In a locking clamp this link passes the handle's thrust, 7.15 kN, to an adjusting screw. Its datum is a 5.9 mm rivet in the handle, between walls 5.3 mm apart. The screw's flat 7.5 mm tip faces it 70 mm behind, on an axis 27.1 mm up, and takes 6.6 kN; a flat track 33.5 mm up takes 2.7 kN. The link enters the frame through a 6 mm slot and carries a 2.5 mm spring pin, 66 mm behind and 26.3 mm up, that keeps it there. Locked, it must stop on a release lever 42 mm behind and 5.4 mm down, which later lifts it by rocking about a point 58.8 mm behind and 1.7 mm down. The handle folds 73° against the link, and the link must end that movement on the handle's floor. A 7.5 mm spring lies above, from 20.6 mm ahead and 4.9 mm up to 42.5 mm behind and 32.1 mm up. 50,000 a year.

All the contacts lie in one plane, so a flat plate does the job: 5 mm C45, blanked, drilled for its two holes, hardened to 45 HRC, nickel plated and oiled. The thickness leaves 0.15 mm a side in the handle and 0.5 mm a side in the frame's slot.

The tail has two working faces. The one on the screw is rounded to 13 mm radius, which keeps contact pressure near 1,900 MPa when locked; a sharper curve would press harder. The curve runs on to 6° below square to the screw, because on thin work the link tilts over 5° under load. If it ended at 2.3°, above a 4 mm corner, that corner would bear on the screw with 85% of the load still on, at about 3,200 MPa, enough to flatten steel of 45 HRC. The corner under the curve is kept to 3 mm radius to make room. A rounded crown above it slides under the track and takes the side load off the screw.

Below, a spur lands on the release lever and stops the toggle. Its sole is a shallow arc, so the lever lifts it first near its own pivot, for force, and then further forward, for travel. A heel at the front meets the handle's floor and ends the opening. The upper edge slopes up to the tail beneath the spring.

The part in CadQuery (millimetres):

```python
"""Toggle link, as it lies when locked. x runs rearward along the screw's axis and y up; the handle's rivet, the brief's datum, is at C."""

import math

import cadquery as cq

C = (20, -27.1)
D = (86, -0.8)  # the link's tail turns about it; locked, C lies 0.7 past the line of thrust from the handle's pivot on the jaw to the tail
LINK_T = 5
TAIL_X = D[0] + 4
TAIL_PIN_D = 2.5
TAIL = [(TAIL_X - 1.4, 8.25, 4.4), (TAIL_X + 0.14, 0.18, 13), (TAIL_X - 0.39, D[1] - 4, 3), (83.9, D[1] - 4, 6)]  # a crown under the roof, and a broad face on the screw, which runs on to 6 degrees below square for the link's tilt under load
SPUR = [(67, -32.7, 2), (55, -32.3, 70), (44.5, -30, 3), (38.5, -26.8, 5)]
LINK = [(6.8, -25.3, 2), (44.5, -11.2, 1), (49.5, -13.5, 4), (53.5, -7.6, 2.5), *TAIL, (62.3, -18, 8), (61.6, -26, 6), *SPUR, (18, -34, 6)]
BORE = {"Toggle rivet": 6}


def outline(corners):
    """A closed outline from corners (x, y, radius)."""
    points = [cq.Vector(x, y) for x, y, _ in corners]
    arcs = []
    for i, (_, _, r) in enumerate(corners):
        p = points[i]
        u = (points[i - 1] - p).normalized()
        v = (points[(i + 1) % len(points)] - p).normalized()
        half = u.getAngle(v) / 2
        setback = r / math.tan(half)
        middle = p + (u + v).normalized() * (r / math.sin(half) - r)
        arcs.append((p + u * setback, middle, p + v * setback))

    sketch = cq.Workplane("XY").moveTo(arcs[-1][2].x, arcs[-1][2].y)
    for start, middle, end in arcs:
        sketch = sketch.lineTo(start.x, start.y).threePointArc((middle.x, middle.y), (end.x, end.y))
    return sketch.close()


result = (
    outline(LINK)
    .moveTo(*C).circle(BORE["Toggle rivet"] / 2)
    .moveTo(*D).circle(TAIL_PIN_D / 2)
    .extrude(LINK_T / 2, both=True)
)
```
